The slack upper run of a robot's track rests on this roller. It turns on two 684 ball bearings (4 x 9 x 4 mm), which lie from 11.5 to 7.5 mm inboard and from 1.5 to 5.5 mm outboard of the track's middle. A 9 mm spacer stands between their inner rings. A 5.5 mm sleeve comes in from inboard; outboard, a collar 5.5 mm across and 1.5 mm long stands between the inner ring and the M4 axle screw's head, which is 7.6 mm across and ends 9.2 mm from the middle.

The links run on a face 18.8 mm wide, with a central horn 3.6 mm wide and 3.2 mm high. Ground wheels swing up to 14.7 mm from the roller's axis. A knock may put 100 N on it, among mud and grit. Forty are made a year.

A spool answers this: two discs carry the link faces and the horn runs between them. The discs are 27 mm across and 4 mm wide, centred 7.5 mm each side of the middle, and pass the ground wheels by 1.2 mm. The barrel between them is 17 mm across, so the 3.2 mm horn has 5 mm of depth and 11 mm of width, and mud has somewhere to go.

The body is sintered PA12. Printing alone is too coarse for bearings, so both seats are bored in one grip, in line, to 8.95 mm for a light press. With 100 N on the outer edge of the outboard disc, the nearer bearing takes about 146 N, or 4 MPa on its seat.

The shoulder between the seats is 8.8 mm long, 0.2 mm less than the spacer. The axle screw therefore clamps the inner rings on the spacer and can't preload the balls. A 12 mm mouth sinks the screw's head below the outer face.

CAD program (OpenSCAD, mm):

```openscad
// Return roller.

$fn = 96;

eps = 0.01;

GAP = 0.3;  // round sintered faces that locate something; they stray by 0.25
LEAD = 0.4;  // lead-in chamfers
TIP_Z = 12;
ROAD_W = 4;
ROLLER_D = 27;
ROLLER_DISC_X = 7.5;
ROLLER_BARREL_D = 17;
ROLLER_MOUTH_D = 12;
B684 = [4, 9, 4, 5.6];
SEAT_PRESS = 0.05;
SEAT_SHOULDER_D = 7.4;
SHOULDER_SHORT = 0.2;  // of the spacer, so that the axle screw doesn't preload the balls
BEARING_ZS = [-11.5, 1.5];  // inner faces of an idler's or roller's bearings, from the track's middle
SEAT_SHOULDER = [BEARING_ZS[0] + B684[2], BEARING_ZS[1] - SHOULDER_SHORT];  // between an idler's or roller's two seats

// The bore of an idler or roller: two 684 seats with a shoulder between, and a wider way in from outboard.
module bearing_seats(end) {
    seat = (B684[1] - SEAT_PRESS) / 2;
    free = (B684[1] + GAP) / 2;
    low = SEAT_SHOULDER[0];
    high = SEAT_SHOULDER[1];
    mouth = BEARING_ZS[1] + B684[2];
    rotate_extrude()
        polygon([
            [0, -TIP_Z - eps],
            [seat + LEAD, -TIP_Z - eps],
            [seat + LEAD, -TIP_Z],
            [seat, -TIP_Z + LEAD],
            [seat, low],
            [SEAT_SHOULDER_D / 2, low],
            [SEAT_SHOULDER_D / 2, high],
            [seat, high],
            [seat, mouth],
            [free, mouth + LEAD],
            [free, end + eps],
            [0, end + eps]
        ]);
}

inner = ROLLER_DISC_X - ROAD_W / 2;
outer = ROLLER_DISC_X + ROAD_W / 2;
barrel = ROLLER_BARREL_D / 2;
rim = ROLLER_D / 2;
spool = [
    [0, -TIP_Z],
    [barrel, -TIP_Z],
    [barrel, -outer],
    [rim, -outer],
    [rim, -inner],
    [barrel, -inner],
    [barrel, inner],
    [rim, inner],
    [rim, outer],
    [0, outer]
];

module roller() {
    difference() {
        rotate_extrude()
            polygon(spool);
        bearing_seats(outer);
        translate([0, 0, outer - (ROAD_W - LEAD)])
            cylinder(d = ROLLER_MOUTH_D, h = ROAD_W - LEAD + eps);
    }
}

roller();
```
